Fixed foot of a palletizing robot arm. Datum: foot plane, on the vertical turning axis.

- Below: a steel plate with M24 threads at (±295, ±368) and (±368, ±295) mm, and 20 mm dowels at (345, 345) and (−345, −345).
- Above: a reducer's fixed carrier, Ø360, face at 265 mm, with twelve M16 threads on Ø300, open downward. Its case turns round the carrier, Ø430 from 271 mm up; the case's Ø500 ring turns from 300 mm up.
- A Ø110 cable tube is pressed in on the axis; gear oil surrounds it above the carrier face.
- A loose stop block, 32.7 mm wide, slides ±28.5° at radius 233 mm on a floor at 250 mm. Ø41 buffers, 17 mm high, sit at ±39.5°. A dog passes above 270 mm.
- A 300 × 310 mm connector panel at the rear, centred 525 mm back and 181 mm up, leans 13°.
- Loads: 28 kNm tilting, 12.25 kNm turning, 53 kN on a buffer.
- 150 a year, indoors.

The load must spread from a 300 mm screw circle to bolts 472 mm from the axis, round a hollow full of cables. A sand casting in ductile iron does this in one piece, and 150 a year justify the pattern.

An eight-sided pyramid with walls of about 13 mm joins the two circles. It is open below, so the M16 screws go in from inside, through a 35 mm ceiling. The foot is 830 mm wide with cut corners and 26 mm thick under the bolts.

A raised boss carries the curved track, 33 mm wide and 17 mm deep. Its top at 267 mm passes 3 mm under the dog. The buffers press into Ø40 seats at the track's ends.

The box behind the pyramid leans 13° to take the panel. Its front is hollowed to stay about 9 mm clear of the turning ring. A shallow round recess under the carrier takes an O-ring and drains through an M16 × 1.5 hole. The side walls have four windows, 170 × 60 mm.

CAD program (build123d, mm):

```python
"""Base."""

import math
from collections import namedtuple
from functools import cache
from build123d import *

LIMITS = {"A1": (-185, 185), "A2": (-140, -5), "A3": (0, 155), "A5": (-95, 45), "A6": (-350, 350)}
DRAFT = 2
STOCK = 4
PILOT_PLAY = 0.06
PILOT_DEPTH = 4
LEAD_IN = 1
JIG_HOLE = 6.6
CORD, CORD_SEAT = 3, 2.4  # O-rings of the gear rooms
PITCH = {3: 0.5, 4: 0.7, 5: 0.8, 6: 1, 8: 1.25, 10: 1.5, 12: 1.75, 16: 2, 20: 2.5, 24: 3}
CLEAR = {3: 3.4, 4: 4.5, 5: 5.5, 6: 6.6, 8: 9, 10: 11, 12: 13.5, 16: 17.5, 20: 22, 24: 26}
Reducer = namedtuple("Reducer", "flange body carrier length under seat circle count screw out_circle out_count out_screw sun bore crank pins motor ratio kg")
A1_GEAR = Reducer(500, 430, 360, 130, 35, 105, 466, 16, 12, 300, 12, 16, 144, 114, 122, 52, 213, 40, 112)
A1_FACE = 265
FOOT_SIDE, FOOT_CORNER, FOOT_THICK = 830, 345, 26
FOOT_BOLTS = [(i * a, j * b) for a, b in ((295, 368), (368, 295)) for i in (1, -1) for j in (1, -1)]
FOOT_PIN = 345
PYRAMID = ((-STOCK, 412, 218), (200, 282, 135))  # height, half width, half side
BOX_BACK, BOX_HALF, BOX_TOP, BOX_LEAN = 568, 187, 360, 13
WINDOW_WIDE, WINDOW_LOW, WINDOW_HIGH = 170, 90, 150
BASE_WALL, BASE_CEILING = 12, 230
TUBE_D = 110
SUMP_RING = 180
PANEL_WIDE = 300
PANEL_HIGH = 310
TRACK_R, TRACK_WIDE, TRACK_LOW, TRACK_DEEP, TRACK_BOSS, A1_BUFFER = A1_GEAR.circle / 2, 33, 250, 17, 76, 40
DOG_HALF, DRAG_HALF, OVERRUN = 16, 6, 1.5  # degrees
DRAG_TRAVEL = LIMITS["A1"][1] + OVERRUN + DOG_HALF + DRAG_HALF - 180
TRACK_END = DRAG_TRAVEL + DRAG_HALF + math.degrees(math.asin((A1_BUFFER + 1) / 2 / TRACK_R))
Bore = namedtuple("Bore", "plane d depth tap tap_depth fine ream", defaults=(0, 0, 0, False))
Seat = namedtuple("Seat", "plane d high lead", defaults=(False,))


def up(x=0, y=0, z=0):
    return Plane((x, y, z), (1, 0, 0), (0, 0, 1))


def down(x=0, y=0, z=0):
    return Plane((x, y, z), (1, 0, 0), (0, 0, -1))


def front(x=0, y=0, z=0):
    return Plane((x, y, z), (0, 1, 0), (1, 0, 0))


def polar(r, angle):
    return r * math.cos(math.radians(angle)), r * math.sin(math.radians(angle))


def ring(d, count, start=None):
    """Points on a bolt circle; they straddle the x axis unless a start angle is given."""
    return [polar(d / 2, (180 / count if start is None else start) + 360 * k / count) for k in range(count)]


def grid(wide, high):
    return [(i * wide / 2, j * high / 2) for i, j in ((1, 1), (-1, 1), (-1, -1), (1, -1))]


def spots(plane, points):
    return [Plane(plane.from_local_coords(p), plane.x_dir, plane.z_dir) for p in points]


def tapped(plane, m, depth, points=((0, 0),), drilled=None, fine=0):
    pitch = fine or PITCH[m]
    return [Bore(p, round(m - pitch + 0.01, 1), drilled or depth + math.ceil(2.2 * pitch), m, depth, fine) for p in spots(plane, points)]


def plain(plane, d, depth, points=((0, 0),), ream=False):
    return [Bore(p, d, depth, ream=ream) for p in spots(plane, points)]


def turned(profile, plane=Plane.XY):
    """A solid of revolution about the plane's normal, from (radius, height) corners."""
    outline = Wire.make_polygon([(r, 0, z) for r, z in profile])
    return plane * Solid.revolve(Face(outline), 360, Axis.Z)


def cut(*solids):
    add(list(solids), mode=Mode.SUBTRACT)


def drill(bores):
    """Drilled holes with their points; tapped ones stand at the major diameter, with a countersink."""
    tools = []
    for b in bores:
        mouth = [(b.tap / 2 + 0.4, 0), (b.tap / 2, -0.4), (b.tap / 2, -b.tap_depth), (b.d / 2, -b.tap_depth)] if b.tap else [(b.d / 2, 0)]
        tools.append(turned([(0, 0), *mouth, (b.d / 2, -b.depth), (0, -b.depth - 0.3 * b.d)], b.plane))
    cut(*tools)


def machine(seats):
    """Round faces and pilots, each from its floor outward."""
    for s in seats.values():
        mouth = [(s.d / 2, s.high - LEAD_IN), (s.d / 2 + LEAD_IN + 0.5, s.high + 0.5), (0, s.high + 0.5)] if s.lead else [(s.d / 2, s.high), (0, s.high)]
        cut(turned([(0, 0), (s.d / 2, 0), *mouth], s.plane))


def rounded(corners):
    """A face from (x, y, radius) corners."""
    points, edges, ends = [Vector(x, y) for x, y, _ in corners], [], []
    for k, (p, (*_, r)) in enumerate(zip(points, corners)):
        a, b = (points[k - 1] - p).normalized(), (points[(k + 1) % len(points)] - p).normalized()
        half = math.radians(a.get_angle(b)) / 2
        ends.append((p + a * (r / math.tan(half)), p + (a + b).normalized() * (r / math.sin(half) - r), p + b * (r / math.tan(half))) if r else (p, None, p))
    for k, (start, middle, end) in enumerate(ends):
        if middle is not None:
            edges.append(Edge.make_three_point_arc(start, middle, end))
        edges.append(Edge.make_line(end, ends[(k + 1) % len(ends)][0]))
    return Face(Wire(edges))


def oblong(x0, x1, y0, y1, r):
    return [(x0, y0, r), (x1, y0, r), (x1, y1, r), (x0, y1, r)]


def octagon(half, side, r):
    return rounded([(x, y, r) for x, y in ((half, -side), (half, side), (side, half), (-side, half), (-half, side), (-half, -side), (-side, -half), (side, -half))])


def carrier_seats(name, gear, plane, rim):
    return {f"{name} rim": Seat(plane.offset(PILOT_DEPTH), rim, 12), f"{name} carrier": Seat(plane, gear.carrier + PILOT_PLAY, PILOT_DEPTH, True)}


PANEL_PLANE = Plane((-BOX_BACK + 185 * math.tan(math.radians(BOX_LEAN)), 0, 185 - STOCK), (0, -1, 0), (-polar(1, BOX_LEAN)[0], 0, polar(1, BOX_LEAN)[1]))
PANEL_SCREWS = grid(PANEL_WIDE - 24, PANEL_HIGH - 24) + [(PANEL_WIDE / 2 - 12, 0), (12 - PANEL_WIDE / 2, 0)]
FOOT_PINS = [(FOOT_PIN, FOOT_PIN), (-FOOT_PIN, -FOOT_PIN)]
BASE_SEATS = {**carrier_seats("A1", A1_GEAR, up(z=A1_FACE), 420), "tube": Seat(down(z=A1_FACE + 1), TUBE_D, A1_FACE + 1 - BASE_CEILING, True),
              "sump": Seat(up(z=A1_FACE - CORD_SEAT), SUMP_RING + 2 * CORD + 0.2, CORD_SEAT), "ceiling": Seat(down(z=BASE_CEILING), 444, 8), **{f"bolt {k + 1}": Seat(up(x, y, FOOT_THICK), 50, 8) for k, (x, y) in enumerate(FOOT_BOLTS)}}
BUFFER_SEATS = {f"{name} buffer": Seat(up(*polar(TRACK_R, i * TRACK_END), TRACK_LOW), A1_BUFFER, TRACK_DEEP, True) for name, i in (("left", 1), ("right", -1))}
BASE_POST, BASE_DRAIN, BASE_EARTH = down(-200, 0, BASE_CEILING), down(*polar(75, 45), BASE_CEILING), down(-185, -80, BASE_CEILING)
BASE_JIG = plain(up(z=FOOT_THICK + 3), JIG_HOLE, 34, grid(2 * FOOT_PIN, 2 * FOOT_PIN))  # for the fixture's screws
BASE_HOLES = (plain(up(z=A1_FACE), CLEAR[16], 40, ring(A1_GEAR.out_circle, A1_GEAR.out_count)) + plain(up(z=FOOT_THICK + 3), 20, 34, FOOT_PINS, ream=True)
              + plain(up(z=FOOT_THICK), CLEAR[24], FOOT_THICK + 1, FOOT_BOLTS) + tapped(PANEL_PLANE, 6, 15, PANEL_SCREWS) + tapped(BASE_POST, 10, 17)
              + tapped(BASE_DRAIN, 16, 14, drilled=34, fine=1.5) + tapped(BASE_EARTH, 6, 13))


def connector_box(inset):
    """The box behind the pyramid, hollowed in front to clear the A1 gear ring."""
    top = BOX_TOP - inset
    with BuildPart() as box:
        loft([up(z=z) * rounded(oblong(-BOX_BACK + inset + (z + STOCK) * math.tan(math.radians(BOX_LEAN)), -150, -half, half, 26 - inset))
              for z, half in ((-STOCK, BOX_HALF - inset), (top, BOX_HALF - inset - 12))])
        fillet(box.faces().sort_by(Axis.Z)[-1].edges(), 20 - inset)
        cut(turned([(0, 236 - inset), (256 + inset, 236 - inset), (262 + inset, BOX_TOP + 1), (0, BOX_TOP + 1)]))
    return box.part.solid()


def track_outline(wide, z, half=TRACK_END):
    with BuildSketch(up(z=z)) as track:
        SlotArc(Edge.make_three_point_arc(*(polar(TRACK_R, a) for a in (-half, 0, half))), wide)
    return track.sketch.face()


@cache
def base_outside():
    with BuildPart() as base:
        extrude(up(z=-STOCK) * octagon(FOOT_SIDE / 2, FOOT_CORNER, 30), FOOT_THICK + STOCK + 3, taper=DRAFT)
        loft([up(z=z) * octagon(half, side, 40) for z, half, side in PYRAMID])
        add(turned([(0, 190), (278, 190), (276, 206), (228, 256), (203, 258), (200, A1_FACE + PILOT_DEPTH + STOCK), (0, A1_FACE + PILOT_DEPTH + STOCK)]))
        add(connector_box(0))
        extrude(track_outline(TRACK_BOSS, PYRAMID[1][0]), TRACK_LOW + TRACK_DEEP - PYRAMID[1][0], dir=(0, 0, 1), taper=DRAFT)
    return base.part


@cache
def base_core():
    with BuildPart() as core:
        loft([up(z=z) * octagon(half, side, 30) for z, half, side in ((-STOCK, 396, 211), (186, 276, 134))])
        add(turned([(0, 180), (268, 180), (264, 198), (234, BASE_CEILING - STOCK), (TUBE_D / 2 - STOCK, BASE_CEILING - STOCK), (TUBE_D / 2 - STOCK, 300), (0, 300)]))
        add(connector_box(BASE_WALL))
        for angle in range(45, 360, 90):  # windows for the lifting forks
            extrude(Rot(0, 0, angle) * (front(270) * rounded(oblong(-WINDOW_WIDE / 2, WINDOW_WIDE / 2, WINDOW_LOW, WINDOW_HIGH, 8))), 115)
        extrude(PANEL_PLANE.offset(5) * rounded([(x, y, 15) for x, y in grid(PANEL_WIDE - 50, PANEL_HIGH - 50)]), -30)
    return core.part


with BuildPart() as base:
    add(base_outside())
    cut(base_core())
    split(bisect_by=Plane.XY)
    extrude(track_outline(TRACK_WIDE, TRACK_LOW), TRACK_DEEP + 1, dir=(0, 0, 1), mode=Mode.SUBTRACT)
    machine(BASE_SEATS | BUFFER_SEATS)
    drill(BASE_JIG)
    drill(BASE_HOLES)

result = base.part
```
